This housing carries a mower's engine and encloses its blade, which sweeps a 550 mm circle 120 mm below the housing's top face and must be screened at the sides to just below its plane. Measured from the crankshaft, the engine needs a 60 mm pilot and three M8 bolts on a 203 mm circle, a belt-driven alternator stands 202 mm behind with bolts 64 mm either side and 20 mm of belt adjustment, and four hanging lugs stand 194 mm ahead and 196 mm behind, 233 mm to each side. Two toe bars of 20 mm square tube, welded across the housing 303 mm ahead and 348 mm behind, close its ends from 106 to 126 mm below the top face. Ribs 45 mm deep, welded under the top lengthwise 135 mm to each side and crosswise 122 mm ahead, stiffen it under the engine. Four M6 rivet nuts hold a belt pan, 20 mm ahead and 200 mm behind, 116 mm to each side; four more hold the alternator's cowl, 155 and 248 mm behind, 93 mm to each side. A 6 mm lug for the bolt that tightens the belt stands 269 mm behind. The whole unit weighs up to 45 kg and sees 2 g bumps, stones and wet grass; frame posts leave 578 mm of width, opening to 630 mm from 115 mm below the top face, and 1,000 are needed a year.

I fold the housing from 3 mm S235, laser-cut with its openings, and weld the four corners. No press tool is needed.

The width sets itself between blade and posts. At 568 mm outside, the skirts clear the blade's tips by about 6 mm and the posts by 5 mm. They reach 126 mm down, 6 mm below the blade. A 21 mm flange turns out at their foot, where the wider gap allows it, so that a knock does not bend the skirt into the blade.

The ends lean outward, 15 degrees at the front and 35 at the rear, which holds the rubber flaps bolted to them beyond the blade's reach. The ends stop 68 and 90 mm down, above the blade; the skirts are notched for the toe bars, which close its plane there and keep the flaps from being pushed into it. Slots in the top locate the lugs for welding. The alternator's bolts get slots with 20 mm of slide, and its shaft a long opening.

The model, in build123d:

```python
"""Deck. The crankshaft is at the origin, the top face on z = 0. The ends are welded to the skirts in all four corners."""

import math
from build123d import *

SIDES = (-1, 1)  # left, right
RIVET_NUT_HOLE = 9.2
RAIL_Z = 326
CLEAR = {3: 3.4, 4: 4.5, 6: 6.6, 8: 9, 10: 11, 16: 17}  # clearance holes
TAB_PLAY = 0.3
PIVOT_X = (-310, 80)
CRANK_Y, CRANK_T, CRANK_ARM, CRANK_DROP = 244, 6, 145, 10  # CRANK_DROP: degrees under the highest cut
DECK_BUSH = (12, 14, 10, 20, 2)
DECK_LUG_T = 8
DECK_LUG_TAB = 30
DECK_FLOAT = 2  # sideways play, each way, between a lug's bush and the lift's crank beside it
DECK_LUG_Y = CRANK_Y - CRANK_T / 2 - DECK_FLOAT - DECK_BUSH[4] - DECK_LUG_T / 2
ENGINE_X = 27
DECK_T, DECK_L, DECK_W, SKIRT_H, SKIRT_FLANGE = 3, 572, 568, 126, 21  # the flange keeps a knock from bending the skirt into the blade
END_L, END_LEAN = (70, 110), (15, 35)  # front, rear: the ends lean out, and hold their flaps beyond the blade's reach
TOE_BAR_W = 20
TOE_BAR_X = (-303, 348)
ENGINE_BOLT_R, ENGINE_BOLT_ANGLES, ENGINE_PILOT_D = 101.5, (60, 180, 300), 60  # three M8 on a 203 circle
BELT_SPAN = 202
ALTERNATOR_EAR_Y = 64
ALTERNATOR_SLIDE = 20
DRAW_LUG_X = 269
DRAW_LUG_T = 6
DRAW_LUG_TAB = 20
PAN_BOLT_X = (-20, 200)
PAN_BOLT_Y = 116
COWL_BOLT_X = (155, 248)
COWL_BOLT_Y = 93
FLAP_BOLT_PITCH = 160
FLAP_BOLTS = 4
FLAP_BOLT_DOWN = (40, 60)
UNDER = (Align.CENTER, Align.CENTER, Align.MAX)


def polar(radius, angle, centre=(0, 0)):
    return centre[0] + radius * math.cos(math.radians(angle)), centre[1] + radius * math.sin(math.radians(angle))


def outline(points, radii=0, plane=Plane.XY):
    """A polygon with rounded corners: one radius for all, or one for each."""
    radii = radii if isinstance(radii, (tuple, list)) else [radii] * len(points)
    turning = sum(a[0] * b[1] - a[1] * b[0] for a, b in zip(points, [*points[1:], points[0]]))
    with BuildSketch(plane) as sketch:
        Polygon(*(points if turning > 0 else points[::-1]), align=None)
        for point, radius in zip(points, radii):
            if radius:
                fillet(sketch.vertices().sort_by_distance((*point, 0))[0], radius)
    return sketch.sketch


def folded(points, thickness, plane, radii=None):
    """The section of a folded sheet whose metal lies left of the points. The inside radius is one thickness unless given."""
    face = [Vector(p) for p in points]
    ways = [(b - a).normalized() for a, b in zip(face, face[1:])]
    lefts = [Vector(-w.Y, w.X) for w in (ways[0], *ways, ways[-1])]
    back = [p + (a + b) * (thickness / (1 + a.dot(b))) for p, a, b in zip(face, lefts, lefts[1:])]
    radii = radii or [thickness] * (len(points) - 2)
    convex = [a.cross(b).Z > 0 for a, b in zip(ways, ways[1:])]
    face_radii = [0, *(r + thickness * c for r, c in zip(radii, convex)), 0]
    back_radii = [0, *(r + thickness * (not c) for r, c in zip(radii, convex)), 0]
    return outline([(p.X, p.Y) for p in face + back[::-1]], face_radii + back_radii[::-1], plane)


def facing(way, x, y, z):
    """z points to the front (-1) or the rear (1), y is up."""
    return Location(Plane((x, y, z), x_dir=(0, way, 0), z_dir=(way, 0, 0)))


DECK_PINS = [polar(CRANK_ARM, -CRANK_DROP, (x, RAIL_Z)) for x in PIVOT_X]
ENGINE_BOLTS = [polar(ENGINE_BOLT_R, angle) for angle in ENGINE_BOLT_ANGLES]
PAN_BOLTS = [(x, side * PAN_BOLT_Y) for x in PAN_BOLT_X for side in SIDES]
COWL_BOLTS = [(x, side * COWL_BOLT_Y) for x in COWL_BOLT_X for side in SIDES]
FLAP_BOLT_Y = [(k - (FLAP_BOLTS - 1) / 2) * FLAP_BOLT_PITCH for k in range(FLAP_BOLTS)]
DECK_ENDS = [facing(way, way * DECK_L / 2, 0, 0) * Rot(-lean, 0, 0) for way, lean in zip(SIDES, END_LEAN)]
FLAP_SEATS = [end * Pos(0, -down) for end, down in zip(DECK_ENDS, FLAP_BOLT_DOWN)]


def deck_end(end, depth, inside=0):
    """The point that far under the deck's top, and that far inside the outer face of its front (0) or rear (1) end."""
    lean = math.radians(END_LEAN[end])
    return SIDES[end] * (DECK_L / 2 + depth * math.tan(lean) - inside / math.cos(lean)), -depth


x, y, root = DECK_L / 2, DECK_W / 2, 2 * DECK_T + 2
bar_top, notch = SKIRT_H - TOE_BAR_W, (TOE_BAR_X[0] + TOE_BAR_W / 2, TOE_BAR_X[1] - TOE_BAR_W / 2)
front, rear = [[deck_end(end, root), deck_end(end, bar_top), (notch[end], -bar_top), (notch[end], root - SKIRT_H)] for end in (0, 1)]
hems = [polar(length, way * lean - 90, (way * x, 0)) for way, length, lean in zip(SIDES, END_L, END_LEAN)]
with BuildPart() as deck:
    extrude(folded([(y, -root), (y, 0), (0, 0)], DECK_T, Plane.YZ), amount=x - root, both=True)
    extrude(outline(front + rear[::-1], plane=Plane.XZ.offset(-y)), amount=DECK_T)
    extrude(folded([(y + SKIRT_FLANGE, DECK_T - SKIRT_H), (y, DECK_T - SKIRT_H), (y, root - SKIRT_H)], DECK_T, Plane.YZ.offset(notch[0])), amount=notch[1] - notch[0])
    mirror(about=Plane.XZ)
    extrude(folded([hems[1], (x, 0), (-x, 0), hems[0]], DECK_T, Plane.XZ), amount=y - root, both=True)
    for end, length in zip(DECK_ENDS, END_L):
        with Locations(end * Pos(0, -(length + root) / 2)):
            Box(2 * (y - DECK_T - 0.5), length - root, DECK_T, align=UNDER)
    with BuildSketch():
        Circle(ENGINE_PILOT_D / 2 + 0.25)
        with Locations(*ENGINE_BOLTS):
            Circle(CLEAR[8] / 2)
        with Locations(*PAN_BOLTS, *COWL_BOLTS):
            Circle(RIVET_NUT_HOLE / 2)
        with Locations(*[(at - ENGINE_X, side * DECK_LUG_Y) for at, _ in DECK_PINS for side in SIDES]):
            Rectangle(DECK_LUG_TAB + TAB_PLAY, DECK_LUG_T + TAB_PLAY)
        with Locations((DRAW_LUG_X, 0)):
            Rectangle(DRAW_LUG_T + TAB_PLAY, DRAW_LUG_TAB + TAB_PLAY)
        with Locations((BELT_SPAN, 0)):
            SlotCenterToCenter(ALTERNATOR_SLIDE, 37)
            with GridLocations(0, 2 * ALTERNATOR_EAR_Y, 1, 2):
                RectangleRounded(ALTERNATOR_SLIDE + CLEAR[8], CLEAR[8], 1)
    extrude(amount=-DECK_T, mode=Mode.SUBTRACT)
    with Locations(*[seat * Pos(at, 0) for seat in FLAP_SEATS for at in FLAP_BOLT_Y]):
        Hole(CLEAR[6] / 2, DECK_T)

result = deck.part
```
